A pipette has a flat recess on top, under a clear snap-on cover, for a marking that the user can take out. Sizes are in mm from the recess's centre.

- Recess: 13.2 wide, 22.2 long; corner radius 6 at the rear, 1 at the front.
- Height between the recess's floor and the cover: 0.2.
- The cover's two legs pass down through the floor. Their inner faces stand 5.9 to either side, from 1.8 to 4.8 in front of the centre.
- A window 2 × 2 in the floor, centred 1.2 behind the recess's centre, shows whether the calibration was changed. It must stay visible.
- The marking comes out at each recalibration and goes back in.
- It is steamed at 121 °C with the pipette.
- 50,000 a year.

The marking must fill a 0.2 mm gap, lift out again and bear steam. PP film 0.2 mm thick does this, and the cover holds it without glue. A steel-rule die cuts outline and hole in one stroke.

It is 10.6 mm wide, which leaves 0.6 mm to each leg of the cover, and 21.4 mm long, with 0.4 mm free at each end. Square corners would foul the recess's 6 mm rounds at the rear. With a radius of 4.5 mm the rear corners clear by about 0.4 mm.

The hole for the window is round, 3 mm across, centred 1.2 mm behind the middle. The window's diagonal is 2.83 mm, so all of it shows while the label lies central; shifted within its play, the label hides an edge or corner.

With 4.5 mm at all four corners, the label would also fit turned end for end, and then hide all but about 0.1 mm of the window's length. The two front corners therefore have a radius of 1 mm. They clear the recess's front corners, but in a turned label they foul the 6 mm rounds by about 0.6 mm even when it is pushed fully forward, so it can't lie flat.

The part in FreeCAD (millimetres):

```python
"""Label."""

import FreeCAD as App
import Part
from FreeCAD import Vector

LABEL_Y = 23.3
LABEL_L = 22
LABEL_W = 13
LABEL_T = 0.2
LABEL_SIZE, LABEL_CORNER = (LABEL_W - 2.4, LABEL_L - 0.6), 4.5
LABEL_FRONT_CORNER = 1  # too sharp for the recess's rear rounds, so the label can't lie turned end for end
FLAG_Y = 24.5
FLAG_HOLE_D = 3

width, length = LABEL_SIZE
label = Part.makeBox(width, length, LABEL_T, Vector(-width / 2, -length / 2, 0))
for radius, side in ((LABEL_CORNER, 1), (LABEL_FRONT_CORNER, -1)):  # the rear is +y
    corners = [e for e in label.Edges if abs(e.Length - LABEL_T) < 1e-6 and side * e.Vertexes[0].Y > 0]
    label = label.makeFillet(radius, corners)

hole = Part.makeCylinder(FLAG_HOLE_D / 2, LABEL_T + 2, Vector(0, FLAG_Y - LABEL_Y, -1))
label = label.cut(hole)

result = label
Part.show(result)
```
